A holding valve's block sits beside the crown of a log grapple's cylinder. This part carries the block on the barrel and leads oil from it into a pipe to the rod side. Sizes are from the barrel's axis (up, sideways) and along it from the base eye.

- Barrel: 60 mm outside, 50 mm bore, which must stay round.
- Block: underside 34 mm up, from 4 mm on one side to 41 mm on the other, and from 134 to 216 mm along.
- Its two M6 threads are 35.5 mm sideways, at 171 and 207 mm. The screws are 25 mm long and enter from below.
- Its oil port, with a 12 mm O-ring recess, is 26.2 mm sideways at 195 mm.
- The 10 mm pipe leaves toward the rod end, 26.2 mm up and 26.2 mm sideways.
- Oil: 200 bar, 20 l/min. 300 a year.

The part must weld to the barrel and hold 200 bar, so it is S355, milled from bar. It is 16 mm high, 33 mm wide and 56 mm long. Its underside is hollowed to the barrel's 60 mm, so it sits without packing and can be stitched on with little heat.

Oil enters through a 5 mm hole under the block's port and turns into a 6 mm way along the part. That way ends in a socket, 10.1 mm wide and 6 mm deep, for the pipe. About 4 mm of steel lies between the way and the barrel, and about 2 mm beside the socket.

Two 7 mm screw holes stand just outside the barrel, so their 10 mm heads clear it by 0.5 mm. With 16 mm of grip, the screws reach 9 mm into the block. Pressure over the O-ring's 12 mm recess lifts the block with 2.3 kN. It acts inboard of the screws, so tipping can pull them with about 6 kN in all, which two M6 bear.

CAD program (build123d, mm):

```python
"""Valve saddle. X is up and Y sideways from the barrel's axis; Z runs along it from the base eye."""

import math
from collections import namedtuple
from build123d import *

Drilling = namedtuple("Drilling", "at way d depth thread tapped", defaults=(None, 0))
DOWN = (0, 0, -1)
POINT = 0.3  # length of a 118 degree drill point, in diameters
BARREL_D = 60
PORT_SIDE = 19
PORT_D = 6
PORT_BOSS = (10, 40)
VALVE_S, VALVE_L, VALVE_H, VALVE_SIDE = 134, 82, 30, (-23, 22)
VALVE_PORTS = (31, 61)
SADDLE_S, SADDLE_LOW, SADDLE_SIDE = 160, 18, 8  # the pad under the block
VALVE_SCREWS, VALVE_SCREW_SIDE, VALVE_SCREW_HOLE = (37, 73), 35.5, 7
FEED_R = 37
FEED_ANGLE = 45
FEED_SOCKET = 6
PIPE_D = 10
BANJO_H = 14
SEAL_T = 2
PIPE_UP = PORT_BOSS[1] + SEAL_T + BANJO_H / 2
SADDLE_TOP, VALVE_END = PIPE_UP - VALVE_H / 2, VALVE_S + VALVE_L


def radial(r, angle, z=0):
    return Vector(r * math.cos(math.radians(angle)), r * math.sin(math.radians(angle)), z)


def half_section(points):
    """Half section of a turned piece, from (radius, z) points."""
    with BuildSketch(Plane.XZ) as sketch:
        with BuildLine():
            Polyline(*points, close=True)
        make_face()
    return sketch.sketch


def drill(holes):
    """Cuts drillings, with their points and threads, from the part that is being built."""
    for hole in holes:
        mouth = [(hole.thread.d / 2, 0), (hole.thread.d / 2, hole.tapped), (hole.d / 2, hole.tapped)] if hole.thread else [(hole.d / 2, 0)]
        plane = Plane(hole.at, z_dir=hole.way)
        outline = half_section([(0, 0), *mouth, (hole.d / 2, hole.depth), (0, hole.depth + POINT * hole.d)])
        revolve(plane * outline, Axis(hole.at, hole.way), mode=Mode.SUBTRACT)


def spot_face(at, way, d, length):
    """Cuts a flat-ended round from the part that is being built, from the given point along the given way."""
    add(Solid.make_cylinder(d / 2, length, Plane(at, z_dir=way)), mode=Mode.SUBTRACT)


FEED = radial(FEED_R, FEED_ANGLE)


def on_barrel(up, side, start, end, socket, way, holes):
    """Bar that is hollowed to lie along the barrel, with a socket for the feed pipe in one end."""
    with BuildPart() as part:
        with BuildSketch(Plane.XY.offset(start)):
            with Locations((up[0], side[0])):
                Rectangle(up[1] - up[0], side[1] - side[0], align=Align.MIN)
            Circle(BARREL_D / 2, mode=Mode.SUBTRACT)
        extrude(amount=end - start)
        spot_face(FEED + (0, 0, socket), way, PIPE_D + 0.1, FEED_SOCKET)
        drill(holes)
    return part.part


FACE_PORT_S = VALVE_S + VALVE_PORTS[1]
SADDLE = ((SADDLE_LOW, SADDLE_TOP), (SADDLE_SIDE, PORT_SIDE + VALVE_SIDE[1]), SADDLE_S, VALVE_END)
SADDLE_WAYS = [Drilling(FEED + (0, 0, VALVE_END), DOWN, PORT_D, VALVE_END - FACE_PORT_S + 2), Drilling(Vector(SADDLE_TOP, FEED.Y, FACE_PORT_S), (-1, 0, 0), PORT_D - 1, SADDLE_TOP - FEED.X)]
SADDLE_HOLES = [Drilling(Vector(SADDLE_TOP, VALVE_SCREW_SIDE, VALVE_S + u), (-1, 0, 0), VALVE_SCREW_HOLE, SADDLE_TOP - SADDLE_LOW + 1) for u in VALVE_SCREWS]

result = on_barrel(*SADDLE, VALVE_END, DOWN, SADDLE_WAYS + SADDLE_HOLES)
```
